The side decks of a towed seabed sled carry its pumps, and overhang the frame's side tubes. A brace under each end of each deck holds up the outer edge; design its upright plate.

All positions are from the side tube's axis, in the plane across the sled. The tube is 355.6 mm in diameter. The deck's underside is 443 mm up. There the plate meets a joist's 9.5 mm thick leg, which reaches from 184 to 574 mm outboard, and the outer rail, from 574 to 650 mm. A stiffening strip, 100 mm wide, will be welded along the plate's lower edge, and stops 20 mm short of each end of it. Each brace carries 4 kN at the outer rail, with the swell allowed for. Seawater; welded; four a year.

This is a bracket that leads 4 kN from the outer rail down to the tube, so its upper end must reach under that rail. The top edge runs from 440 to 635 mm outboard: 134 mm under the joist and 61 mm under the rail, with 15 mm left outside for the weld.

The foot is cut to the tube's radius between 8 and 45 degrees, 115 mm of seat. With a lever of about 460 mm the moment there is 1.8 kNm. The strip stops short of the tube, so the 9.5 mm plate bears this alone and sees about 91 MPa, a quarter of S355's yield. The strip helps only further up. The same thickness as the joist's leg lets the two stand in line, so the load doesn't step sideways.

The lower edge is one straight line, 621 mm long, so the strip needs no bending. S355 plate is laser-cut, its edges are ground, and it is painted after welding.

The part in CadQuery (millimetres):

```python
"""Brace web."""

from math import cos, radians, sin
import cadquery as cq


def sind(angle):
    return sin(radians(angle))


def cosd(angle):
    return cos(radians(angle))


def polar(r, angle, about=(0, 0)):
    return about[0] + r * cosd(angle), about[1] + r * sind(angle)


T10 = 9.53
EDGE_BREAK = 0.5  # ground on cut pieces too large for the tumbler, for hands, cables and paint
AXIS_Z = 1110
TUBE_D = 355.6
TUBE_R = TUBE_D / 2
DECK_Z = 1680
RAIL_H = 127
DECK_UNDER = DECK_Z - RAIL_H
BRACE_TOP, BRACE_FOOT = (440, 635), (8, 45)  # from the side tube's axis; angles on that tube

BRACE_EDGE = polar(TUBE_R, BRACE_FOOT[0]), (BRACE_TOP[1], DECK_UNDER - AXIS_Z)

web = (
    cq.Workplane("XY")
    .moveTo(*BRACE_EDGE[1])
    .lineTo(BRACE_TOP[0], BRACE_EDGE[1][1])
    .lineTo(*polar(TUBE_R, BRACE_FOOT[1]))
    .threePointArc(polar(TUBE_R, sum(BRACE_FOOT) / 2), BRACE_EDGE[0])
    .close()
    .extrude(T10 / 2, both=True)
    .faces("|Z")
    .edges()
    .chamfer(EDGE_BREAK)
)

result = web
```
